Design the right-hand skin of a benchtop oven's cabinet. Datum: bench, middle of the cabinet's front; x right, y back, z up, in mm.

- Outer face at x 211; the cabinet is 424 deep. The skin ends above z 12, where hands lift the base, and below the roof's underside at z 586.2.
- Deck flange inside: three M4 at z 147.5, y 56, 225, 394.
- Base's flange inside, its top at z 35: a separate strip, spot-welded to the skin's inner face at z 41 to 55, y 14 to 410, hooks behind it.
- Roof's flange inside: three M4 at z 577, y 76, 234, 392.
- Two door hinges outside, backed by brackets inside that take their load: M4 at y 15.5, z 178, 208, 538, 568.
- Rear cover, against y 424: M4 at x 202, z 185, 368, 551; needs threads here.
- Below z 158 a control panel, 420.4 wide, stands flush with the front. Above z 159 the front edge is seen when the door opens.
- Indoor use, wiped with alcohol. 400 a year.

This is a skin: the brackets take the hinges' load and merely clamp the sheet, so 0.8 mm steel is enough. It is laser cut, folded and powder coated, which suits 400 a year without press tools.

Above the deck a 12 mm flange turns inward at the front. It stiffens the edge that the user sees and hides the raw sheet. Below, the control panel fills the front, so the flange stops and a plain tongue runs down beside the panel. A slit between z 145 and 159 parts the two, and lets the flange fold freely.

The rear flange is 16 mm wide and runs the full height. That leaves room for three M4 clinch nuts at x 202, which the thin sheet couldn't replace with tapped holes. All other holes are 4.5 mm, plain clearance for M4. The lower edge ends at z 12.4, so lifting hands meet the base's rounded edge and not this one. The hook strip, welded on before coating, keeps this edge from springing out.

The model, in FreeCAD:

```python
"""Right side."""

import math

import FreeCAD as App
import Part
from FreeCAD import Vector

RIGHT = Vector(1, 0, 0)
BACK = Vector(0, 1, 0)
SIDES = (-1, 1)
CLEAR = {3: 3.4, 4: 4.5, 5: 5.5, 6: 6.6}
CLINCH_HOLE = {3: 4.2, 4: 5.4, 5: 6.4, 6: 8.7}
WIDTH, DEPTH, HEIGHT = 422, 424, 587
FOOT_H = 10
COVER_T = 0.8
CHASSIS_T = 1.2
HALF = WIDTH / 2
FRONT_RETURN, RETURN = 12, 16  # flanges along the skin's front and rear edges
DECK_Z = 159
RELIEF_Z = 145  # foot of the slit under the skin's front flange
SKIRT_Z = FOOT_H + 2 * CHASSIS_T  # the sides end where the base's rounded edge begins, so that lifting hands bear on that
SIDE_SCREW_YZ = [(y, 147.5) for y in (56, 225, 394)]
TOP_SCREW_YZ = [(y, HEIGHT - 10) for y in (76, 234, 392)]
REAR_SCREW_X, REAR_SCREW_ZS = 202, (185, 368, 551)
AXIS_Z = 373
DOOR_GAP = 5
HINGE_ZS = (-180, 180)
HINGE_Y = -DOOR_GAP / 2
HINGE_HOLE_Y = 18
HINGE_HOLE_Z = 15
HINGE_SCREW_ZS = [z + s * HINGE_HOLE_Z for z in HINGE_ZS for s in SIDES]


def flange(y, back, foot, top, length, t):
    """A square flange with its bend, mitred at the top. The outside corner is at depth y; the parent sheet lies toward back (1 or -1) and ends 2 t from it."""
    def at(u, v):
        return Vector(HALF - v, y + back * u, foot)

    outer = 2 * t - 2 * t * math.sqrt(0.5)
    inner = 2 * t - t * math.sqrt(0.5)
    section = Part.Wire([
        Part.LineSegment(at(0, length), at(0, 2 * t)).toShape(),
        Part.Arc(at(0, 2 * t), at(outer, outer), at(2 * t, 0)).toShape(),
        Part.LineSegment(at(2 * t, 0), at(2 * t, t)).toShape(),
        Part.Arc(at(2 * t, t), at(inner, inner), at(t, 2 * t)).toShape(),
        Part.LineSegment(at(t, 2 * t), at(t, length)).toShape(),
        Part.LineSegment(at(t, length), at(0, length)).toShape(),
    ])
    part = Part.Face(section).extrude(Vector(0, 0, top - foot))

    # 45 degree mitre, starting where the bend ends
    x, y0 = HALF - 2 * t, y - back * t
    corner = Part.makePolygon([
        Vector(x + t, y0, top + t),
        Vector(x - length, y0, top - length),
        Vector(x - length, y0, top + t),
        Vector(x + t, y0, top + t),
    ])
    return part.cut(Part.Face(corner).extrude(BACK * (back * 3 * t)))


def side_edges(top):
    """Front and rear flanges of the skin, and the tongue that lies beside the control panel."""
    t = COVER_T
    front = flange(0, 1, DECK_Z, top, FRONT_RETURN, t)
    rear = flange(DEPTH, -1, SKIRT_Z, top, RETURN, t)
    holes = [Part.makeCylinder(CLINCH_HOLE[4] / 2, 3 * t, Vector(REAR_SCREW_X, DEPTH - 2 * t, z), BACK)
             for z in REAR_SCREW_ZS]
    tongue = Part.makeBox(t, 2 * t, RELIEF_Z - SKIRT_Z, Vector(HALF - t, 0, SKIRT_Z))
    return [front, rear.cut(holes), tongue]


HINGE_SCREW_YZ = [(HINGE_Y + HINGE_HOLE_Y, AXIS_Z + z) for z in HINGE_SCREW_ZS]

t, top = COVER_T, HEIGHT - COVER_T
sheet = Part.makeBox(t, DEPTH - 4 * t, top - SKIRT_Z, Vector(HALF - t, 2 * t, SKIRT_Z))
part = sheet.multiFuse(side_edges(top - 2.5 * t))
holes = [Part.makeCylinder(CLEAR[4] / 2, 3 * t, Vector(HALF - 2 * t, y, z), RIGHT)
         for y, z in SIDE_SCREW_YZ + HINGE_SCREW_YZ + TOP_SCREW_YZ]

result = part.cut(holes).removeSplitter()
Part.show(result)
```
